- One of two uprights at the back of a log skidder's rear frame. They hold the cross beam from which the shield's lifting cylinders pull.
- Datum: the top of the frame rail, 50 wide, on which the post stands, at the post's middle.
- Cross beam: 90 high, centred 410 up, meets the inner side.
- Cylinder pin: 410 up and 61 behind the post's middle. Lifting with full pressure, the cylinders load each post with 30 kN rearward and 24 kN down when the shield is up, and with 24 kN rearward and 31 kN down when it is lowered.
- Brace: a 12 mm plate lies along the outer side up to 385; its upper slanting bar meets the post about 355 up.
- A 30 mm square side rail butts against the front, with its top 480 up. The fuel tank's deck lies on both at that height.
- Needed: twenty a year, for outdoor use.

Standing alone, the post would bend at its foot with 30 kN x 0.41 m = 12 kNm, far too much for a 50 mm square tube. The brace changes that: the post only has to carry the load from the beam down to the slanting bar, 55 mm lower.

There the lowered shield is the worse case: 24 kN x 55 mm, plus 31 kN x 61 mm because the pin sits behind the post, makes 3.2 kNm. With its rounded corners, a 50 x 50 x 6 tube has a section modulus of 13.2 cm³, so this gives about 240 MPa, before counting the plate welded to its side. The downward pull adds 30 MPa. S355 carries that; a 4 mm wall would reach yield.

The tube is as wide as the rail, so rail and post lie flush on the outside and the brace lies flat against both. It is sawn square to 480, and the tank's deck covers its open top. But the deck only lies on it, without a seal, and the rail closes the foot: without a drain, rain that creeps in would stay there, rust the bare inside and could split the tube when it freezes. So the lower edge of the rear side has a half-round notch of 8 mm radius at its middle, which the weld to the rail leaves open. A hole higher up would leave water standing below it. Both posts are alike and stand the same way round: a notch in the inner side of one would lie under the brace on the other, while the rear is free on both. The notch takes 96 of the foot's 1025 mm², and the post's worst bending lies higher up, at the slanting bar.

The part in FreeCAD (millimetres):

```python
"""Rear post. Its foot, on the rail's top, lies at z = 580, since heights count from the whole frame's datum."""

import FreeCAD as App
import Part
from FreeCAD import Vector

HEAVY_POST = (50, 50, 6)
RAIL_Z = (490, 580)
DECK = RAIL_Z[1]
HOUSE_TOP = 1060
DRAIN_R = 8

w, h, wall = HEAVY_POST
length = HOUSE_TOP - DECK

outer = Part.makeBox(w, h, length, Vector(-w / 2, -h / 2, DECK))
corners = [e for e in outer.Edges if abs(e.BoundBox.ZLength - length) < 1e-3]
outer = outer.makeFillet(wall, corners)
inner = Part.makeBox(w - 2 * wall, h - 2 * wall, length, Vector(wall - w / 2, wall - h / 2, DECK))
post = outer.cut(inner)

# Drain in the rear side's lower edge; the weld to the rail leaves it open
start, crown, end = Vector(-DRAIN_R, 0, DECK), Vector(0, 0, DECK + DRAIN_R), Vector(DRAIN_R, 0, DECK)
half_round = Part.Wire([Part.Arc(start, crown, end).toShape(), Part.LineSegment(end, start).toShape()])
drain = Part.Face(half_round).extrude(Vector(0, h / 2, 0))

result = post.cut(drain)
Part.show(result)
```
